- Hinges one end of a delta robot's forearm tube to a crossbar, without play.
- Datum: the hinge pin's axis, square to the tube.
- Crossbar: a flat tongue 3.76 mm thick and 9 mm wide, which runs 14 mm inward from the pin before the bar turns round. Two bearings in it present inner rings 5.8 mm apart over their outer faces, which must be clamped. At one end of the bar a hexagon nut, 13 mm across flats, sits on the round part and starts 15.7 mm from the pin.
- Pin: shoulder screw, 3 x 8 mm, with an M2.5 thread 3.5 mm long and a 5.5 mm head.
- Tube: 9 mm outside, 7 mm inside, starting 19.4 mm from the pin.
- Swing: 45° each way.
- Load: up to 200 N along the tube, in both directions, reversing at every pick.
- It moves with the arm, so mass counts. 1,800 a year.

A fork straddles the tongue, and its pin then sits in double shear. I mill it from 7075-T6, with outline, slot and pin holes in one set-up, so that the pin stays square to the slot.

The slot is 5.84 mm wide, 0.04 mm more than the bearing rings. It slides on over lead-in chamfers, and the screw draws it shut. The head's cheek is reamed to 3 mm and the other is threaded M2.5. The shoulder ends 0.32 mm before the threaded cheek, so the screw clamps the rings and not itself.

The slot runs 13.5 mm past the pin. At 45° the tongue's edge comes to 11.9 mm, which leaves 1.6 mm. The fork is 11 mm wide and 12 mm thick. It can't be wider: at 45° a corner of the crossbar's nut comes to 5.8 mm from the tube's axis, 0.3 mm off the fork's side.

A 6.8 mm spigot, 12 mm long, leaves 0.1 mm a side for epoxy in the tube. 200 N over the 237 mm² that lie inside the tube is 0.8 MPa. The shoulder stops 0.4 mm short of the tube, so a jig can set the length between pins.

The model, in CadQuery:

```python
"""Rod end. The pin lies along x through the origin; the rod runs toward +z."""

import cadquery as cq

LEAD_IN = 0.4
PIN_BEARING_W = 2.5
PIN_RING_PROUD = 0.4
PIN_D = 3
PIN_THREAD_D = 2.5
PIN_HEAD_D = 5.5
FORK_W, FORK_T, FORK_DEPTH, FORK_L, FORK_LEAD, PIN_SINK = 11, 12, 13.5, 19, 3, 0.6
FORK_SLOT = 2 * (PIN_BEARING_W + PIN_RING_PROUD) + 0.04  # room to slide on, which the screw draws shut
SPIGOT_D = 6.8
SPIGOT_L = 12

r, h, c = FORK_W / 2, FORK_SLOT / 2, LEAD_IN

fork = (
    cq.Workplane("YZ")
    .moveTo(-r, 0)
    .threePointArc((0, -r), (r, 0))
    .lineTo(r, FORK_L)
    .lineTo(-r, FORK_L)
    .close()
    .extrude(FORK_T / 2, both=True)
)
slot = (
    cq.Workplane("XY", origin=(0, 0, -FORK_W))
    .rect(FORK_SLOT, 2 * FORK_W)
    .extrude(FORK_W + FORK_DEPTH)
)

# round the inner edges of both cheeks
lead_in = [(-h - 2 * c, -r - c), (c - h, 2 * c - r), (h - c, 2 * c - r), (h + 2 * c, -r - c)]
round_lead = cq.Workplane("XY").polyline(lead_in).close().revolve(180, (0, 0, 0), (1, 0, 0))
side_lead = cq.Workplane("XY").polyline(lead_in).close().extrude(FORK_LEAD)

spigot = (
    cq.Workplane("XY", origin=(0, 0, FORK_L))
    .circle(SPIGOT_D / 2)
    .extrude(SPIGOT_L)
    .faces(">Z")
    .chamfer(0.5)
)

result = (
    fork.cut(slot)
    .cut(round_lead)
    .cut(side_lead)
    .cut(side_lead.mirror("XZ"))
    .union(spigot)
    .copyWorkplane(cq.Workplane("YZ", origin=(FORK_T / 2, 0, 0)))
    .hole(PIN_HEAD_D + 1, PIN_SINK)
    .copyWorkplane(cq.Workplane("YZ", origin=(FORK_T / 2 - PIN_SINK, 0, 0)))
    .cskHole(PIN_D, PIN_D + 2 * LEAD_IN, 90, FORK_T / 2)
    .copyWorkplane(cq.Workplane("YZ"))
    .hole(PIN_THREAD_D, FORK_T)
)
```
